In a power transformer the windings on each core limb are pressed together from above. Four screws do the pressing, and this part spreads their force over the coils.
- The screws push through steel cups, 90 mm across, with 75 kN each. From the limb's axis the cups stand 414 mm across the tank and 260 mm along it, each way. They must not wander.
- Limb and tie plates fill a circle of 641.3 mm.
- The coils reach out to 1,264 mm diameter, under a flat insulating ring. The next limb is 1,350 mm away.
- From that flat ring to the yoke above there are 95 mm.
- One lead, 26 mm thick, comes up 377.5 mm from the axis, straight across the tank.
- The part surrounds the limb's alternating flux, and must not form a shorted turn.
- Hot mineral oil, to 100 C.
- 180 a year.

A closed metal ring round the limb would be a shorted turn, so this one is laminated pressboard, routed from a slab. It also soaks up oil and insulates.

The bore is 644 mm, just over the limb and its tie plates. The outside is 1,280 mm, which covers the outermost coil and leaves 70 mm to the next limb's ring.

Four screws have to load the coils all round, and the longest arc between two of them is about 990 mm. Spread evenly, 300 kN makes 98 N/mm on the screws' circle. In a ring 318 mm wide and 80 mm thick that bends with 98 x 990² / 12 / (318 x 80² / 6) = 24 N/mm², reckoned as a straight beam. The 80 mm leave 15 mm under the yoke.

Each cup stands in a seat 91 mm across and 5 mm deep, so it can't wander, and bears with about 12 N/mm². A 50 mm hole passes the lead with 12 mm of room all round.

The model, in CadQuery:

```python
"""Pressure ring."""

import cadquery as cq

PACKETS = ((600, 78), (560, 133), (520, 168), (460, 207), (400, 236), (330, 262), (250, 283), (160, 299))  # strip width, half stack
CORE_X = PACKETS[-1][1]
LOCK_T = 15
CLAMP_W = 200
CLAMP_X = CORE_X + LOCK_T
SCREW_X = CLAMP_X + CLAMP_W / 2
SCREW_Y = 260
CUP_D = 90
CUP_SEAT = 5
COIL_BORE = 644
COIL_D = 1280
LV_COIL = dict(inner=680, outer=830)
PRESS_RING_T = 80
LV_EXIT_X = (LV_COIL["inner"] + LV_COIL["outer"]) / 4
LV_EXIT_D = 50


def make_bottom_ring():
    return (
        cq.Workplane("XY")
        .circle(COIL_D / 2)
        .circle(COIL_BORE / 2)
        .moveTo(LV_EXIT_X, 0)
        .circle(LV_EXIT_D / 2)
        .extrude(PRESS_RING_T)
    )


def make_pressure_ring():
    """The cups of the press screws stand in its seats."""
    seats = (
        cq.Workplane("XY", origin=(0, 0, PRESS_RING_T - CUP_SEAT))
        .rarray(2 * SCREW_X, 2 * SCREW_Y, 2, 2)
        .circle((CUP_D + 1) / 2)
        .extrude(CUP_SEAT)
    )
    return make_bottom_ring().cut(seats)


result = make_pressure_ring()
```
